Eight of these per kit hold the moving card links of a toy robot; that makes 800,000 a year. A child of eight puts them in and takes them out without tools.

- Datum: the seat, a flat face round a threaded hole.
- The hole has a coarse right-hand thread, 5.3 mm across and 1.5 mm pitch, 0.5 mm deep, and is 7.1 mm deep in all.
- A link of 1 mm card must turn freely on the bolt, even when the bolt is tight, and must not slip off. Four of the bolts pass through an 8.6 mm hole in the card, the other four through a slot 8.6 mm wide, along which the card also slides.
- Some bolts circle on a crank, and their axis comes within 10.5 mm of the floor.
- Up to 20 mm is free outward of the seat.
- The links weigh up to about 11 g each and swing 100 times a minute. Indoors, dry.

The link must stay free however hard the bolt is tightened. A journal 8 mm across and 1.7 mm long therefore seats on the hole's face, and the 1 mm card keeps 0.7 mm of play. The collar above it is about 14.3 mm across, so it covers the card by nearly 3 mm all round the 8.6 mm hole, and by as much along both sides of a slot.

At this number a moulded ABS bolt with its thread formed in the tool is cheaper to handle than a metal screw with a sleeve. The thread is 5 x 1.5 mm and 6.5 mm long. It has 0.3 mm of play in its hole, so it runs in by hand in about four turns. Split jaws form it.

The head is 18 mm across, large enough for small fingers, and clears the floor by 10.5 - 9 = 1.5 mm. It is a cup, which avoids a thick lump of plastic, and a 2 mm bar across it gives a grip.

CAD program (build123d, mm):

```python
"""Link bolt. Seats on z = 0, so that the card on its journal stays free."""

from functools import cache
from math import ceil, radians, tan
from build123d import *

SLIP = 0.1  # the thread's groove is cut this far past the crest, to come out clean
DRAFT = 0.6
WALL = 1.5
THREAD_D, THREAD_PITCH, THREAD_H, THREAD_FLANK = 5, 1.5, 0.5, 30  # the kit's coarse right-hand thread, moulded on every bolt
THREAD_L = 6.5
HEAD_D, HEAD_H, COLLAR_D, COLLAR_H = 18, 4, 14.5, 4
JOURNAL_D = 8
JOURNAL_L = 1.7
RIM_DRAFT = 1.2
BASE = (Align.CENTER, Align.CENTER, Align.MIN)
TOP = (Align.CENTER, Align.CENTER, Align.MAX)


def slope(height, draft=DRAFT):
    return abs(height) * tan(radians(draft))


def block(xs, ys, z0, z1, mode=Mode.ADD, r=0, draft=DRAFT):
    """A rib or pocket with these sizes at z0, which narrows toward z1."""
    w, d = abs(xs[1] - xs[0]), abs(ys[1] - ys[0])
    with BuildPart(mode=Mode.PRIVATE) as rib:
        with BuildSketch():
            RectangleRounded(w, d, r) if r else Rectangle(w, d)
        extrude(amount=abs(z1 - z0), taper=draft)
    add(Pos(sum(xs) / 2, sum(ys) / 2, z0) * Rot(180 * (z1 < z0), 0, 0) * rib.part, mode=mode)


def post(at, d, z0, z1, mode=Mode.ADD, draft=DRAFT):
    """A boss or hole of diameter d at z0, which narrows toward z1."""
    with Locations(Pos(*at, z0) * Rot(180 * (z1 < z0), 0, 0)):
        if draft:
            Cone(d / 2, d / 2 - slope(z1 - z0, draft), abs(z1 - z0), align=BASE, mode=mode)
        else:
            Cylinder(d / 2, abs(z1 - z0), align=BASE, mode=mode)


@cache
def thread(play, start, end):
    """A threaded rod from this depth below z = 0 to that, its crest on +x at z = 0; with play, the core of an inner thread."""
    crest = (THREAD_D + play) / 2
    root = crest - THREAD_H
    gap = [(r, THREAD_PITCH / 4 + (r - root - THREAD_H / 2) * tan(radians(THREAD_FLANK))) for r in (root, crest + SLIP)]
    with BuildPart(mode=Mode.PRIVATE) as groove:
        with BuildSketch(Plane.XZ) as section:
            Polygon(*[(r, -h) for r, h in gap], *reversed(gap), align=None)
        sweep(section.sketch, path=Edge.make_helix(THREAD_PITCH, THREAD_PITCH, root), is_frenet=True)
    with BuildPart(mode=Mode.PRIVATE) as rod:
        with Locations(Pos(0, 0, -start) * Rot(0, 0, 90)):
            Cylinder(crest, end - start, align=TOP)
        for k in range(int(start / THREAD_PITCH) - 1, ceil(end / THREAD_PITCH) + 2):
            add(Pos(0, 0, (0.5 - k) * THREAD_PITCH) * groove.part, mode=Mode.SUBTRACT)
    return rod.part


def threaded_end(datum, start):
    """The end of a bolt, from this depth below the datum at z, with a lead-in at its tip."""
    tip = THREAD_D - 2 * THREAD_H - 0.4
    with BuildPart(mode=Mode.PRIVATE) as end:
        add(thread(0, start, THREAD_L))
        post((0, 0), tip + 2 * (THREAD_L + 2), 2, -THREAD_L, Mode.INTERSECT, 45)
    add(Pos(0, 0, datum) * end.part)


def both(width, middle=0):
    return middle - width / 2, middle + width / 2


def grip_head(z):
    """The cupped head of a bolt or nut, from its collar's face at z, with a bar across for the fingers."""
    face = z + COLLAR_H + HEAD_H
    with BuildPart(mode=Mode.PRIVATE) as head:
        post((0, 0), HEAD_D, z + COLLAR_H, face, draft=0)
        rims = head.edges().filter_by(GeomType.CIRCLE).sort_by(Axis.Z)
        fillet(rims[0], 1)
        fillet(head.edges().filter_by(GeomType.CIRCLE).sort_by(Axis.Z)[-1], 1.3)
        post((0, 0), COLLAR_D, z + COLLAR_H, z, draft=RIM_DRAFT)
        post((0, 0), COLLAR_D, face, face - 2, Mode.SUBTRACT, 20)
        post((0, 0), COLLAR_D - 2 * WALL, face - 2, z + WALL, Mode.SUBTRACT, RIM_DRAFT)
        block(both(2), both(COLLAR_D - 0.6), z + WALL, face - 0.4)
    add(head.part)


with BuildPart() as bolt:
    grip_head(JOURNAL_L)
    post((0, 0), JOURNAL_D, 0, JOURNAL_L, draft=0)
    threaded_end(0, 0)

result = bolt.part
```
